- Plug-in contact of a bus plug switch: it grips one bar of an overhead busway and feeds one phase, 30 A at 480 V.
- Link: a copper strip 14 mm wide with a 4.1 mm hole. The contact sits on its underside, which is the datum, and points away from it.
- Bar: 6.35 mm thick, front edge 42.7 mm from the datum. It may lie up to 4 mm off the contact's centre.
- Insulator: directly below the link the contact passes through an opening of 17.5 mm along the bar by 19 mm across it. It is fitted through this opening, tip first.
- It is pushed on and pulled off by hand each time the machine moves.
- The supply can deliver a 10 kA fault until the fuse clears it.
- Indoors, dry. 9,000 a year, three per switch.

The contact has to find a bar that may be 4 mm aside, then press on it without any other spring. A U of 0.76 mm phosphor bronze, its leaves tied by a loose pin, does both: it conducts, and its leaves are the spring. It is blanked, formed on a multi-slide and silver plated, which suits 9,000 a year.

The leaves close to a 2.65 mm gap 49.6 mm from the link, so they grip about 7 mm behind the bar's front edge. A bar in the middle spreads each by 1.85 mm. The tie holds them 28 mm up their free length of 49 mm and leaves 21 mm beyond it. That gives 12 × 110,000 × 0.585 × 1.85 / (21² × (3 × 28 + 4 × 21)) = 19.3 N a leaf.

The tips flare to a 15.3 mm mouth, which takes a bar (15.3 − 6.35) / 2 = 4.5 mm off centre. Outside they measure 16.7 mm, and the root 17.4 mm, so both pass the 19 mm opening. At 16 mm wide, the two leaves carry 30 / 24.3 = 1.2 A/mm², and 1.5 A/mm² beside the tie's holes.

A plain U of 1.52 mm strip with a 0.6 mm gap takes in a bar 4 mm aside but doesn't grip it: one leaf is spread by 2.86 + 4 = 6.86 mm, to 3 × 110,000 × 1.52 × 6.86 / (2 × 48²) = 747 MPa, which bends it for good, and the other stands 4 − 2.86 = 1.1 mm clear. The tie cures this. It keeps the leaves from spreading but lets them sway together, so the leaf that the bar pushes aside draws the other after it.

Thin leaves sway easily: 4 mm takes 3 × 110,000 × 0.585 × 4 / 49³ = 6.6 N each. With the bar 4 mm aside, the near leaf is spread by 1.85 + 4 = 5.85 mm. That turns its end by at least 3 × 5.85 / (2 × 49) = 0.18 rad, more than the 0.14 rad that it leans inward, so it bears on the bar's front edge and no longer on its bend. This shortens its arm beyond the tie's head to about 9 mm. Reckoned as beams on a rigid foot, that leaf then presses with about 60 N and the other with 24.5 N, and the tie pulls with 70.6 N. The other leaf is bent most, by 70.6 × 28 − 24.5 × 49 = 776 N·mm at its root, which makes 6 × 776 / (16 × 0.76²) = 504 MPa. The foot gives a little and eases this, but it still needs spring-temper strip that yields above 600 MPa, and bends with inner radii of two thicknesses. The bar's edge also rubs the near leaf's silver at each push, and how long the silver lasts there is still to be tried. In a fault the current runs the same way in both leaves and draws them together on the bar.

The tie is a piece to add to the switch: a stainless steel pin of 2.5 mm with a 5 mm head, and a 5 mm washer riveted on its stepped tail, 10.1 mm from the head within 0.1 mm. It goes in after the contact is riveted to the link, and is short enough to pass the opening with it. The designer of the link's rivet is asked to shorten its grip by 0.76 mm, for the thinner foot.

The model, in OpenSCAD:

```openscad
// Stab. Two sprung leaves with flared tips, silver plated.
// Drawn tips up: the face that meets the link's underside lies on z = 0.

$fn = 96;

RIVET_HOLE = 4.1;
DECK = 15;

// grips a 6.35 busbar
STAB_W = 16;
STAB_T = 0.76;
STAB_ROOT = 18;
STAB_REACH = 46;
STAB_GAP = 3;
STAB_FLARE = 8;

// A loose 2.5 pin ties the leaves, so that both follow a bar that lies aside.
TIE_HOLE = 3;
TIE_Z = 31;

eps = 0.01;

t = STAB_T / 2;
reach = DECK + STAB_REACH;

function unit(v) = v / norm(v);
function left(v) = unit([-v.y, v.x]);
function reversed(list) = [for (i = [len(list) - 1 : -1 : 0]) list[i]];

// The arc round corner b, from a towards c: r is the middle line's radius, d the distance to its left.
function bend(a, b, c, r, d) =
    let (
        u = unit(a - b),
        v = unit(c - b),
        half = acos(u * v) / 2,
        turn = sign(cross(b - a, c - b)),
        centre = b + unit(u + v) * r / sin(half),
        spoke = -turn * left(b - a),
        start = atan2(spoke.y, spoke.x),
        sweep = 180 - 2 * half,
        steps = ceil($fn * sweep / 360)
    )
    [for (i = [0 : steps])
        let (angle = start + turn * sweep * i / steps)
        centre + (r - turn * d) * [cos(angle), sin(angle)]];

// One edge of the strip, at distance d to the left of its middle line.
function edge(corners, radii, d) =
    let (n = len(corners))
    concat(
        [corners[0] + d * left(corners[1] - corners[0])],
        [for (i = [1 : n - 2])
            each bend(corners[i - 1], corners[i], corners[i + 1], radii[i - 1], d)],
        [corners[n - 1] + d * left(corners[n - 1] - corners[n - 2])]
    );

// The section of a bent strip, from the corners of its middle line and its inner radii.
module strip(corners, t, radii) {
    middle = [for (r = radii) r + t / 2];
    polygon(concat(
        edge(corners, middle, t / 2),
        reversed(edge(corners, middle, -t / 2))
    ));
}

function both_leaves(corners) =
    concat([for (p = reversed(corners)) [-p.x, p.y]], corners);

module stab() {
    difference() {
        rotate([90, 0, 90])
            linear_extrude(height = STAB_W, center = true)
                strip(
                    both_leaves([
                        [STAB_ROOT / 2 - t, t],
                        [STAB_GAP / 2 + t - 0.25, reach - 11],
                        [STAB_FLARE, reach]
                    ]),
                    STAB_T,
                    [for (i = [1 : 4]) 2 * STAB_T]
                );
        translate([0, 0, -eps])
            cylinder(r = RIVET_HOLE / 2, h = STAB_T + 2 * eps);
        translate([0, 0, TIE_Z])
            rotate([90, 0, 0])
                cylinder(r = TIE_HOLE / 2, h = STAB_ROOT, center = true);
    }
}

stab();
```
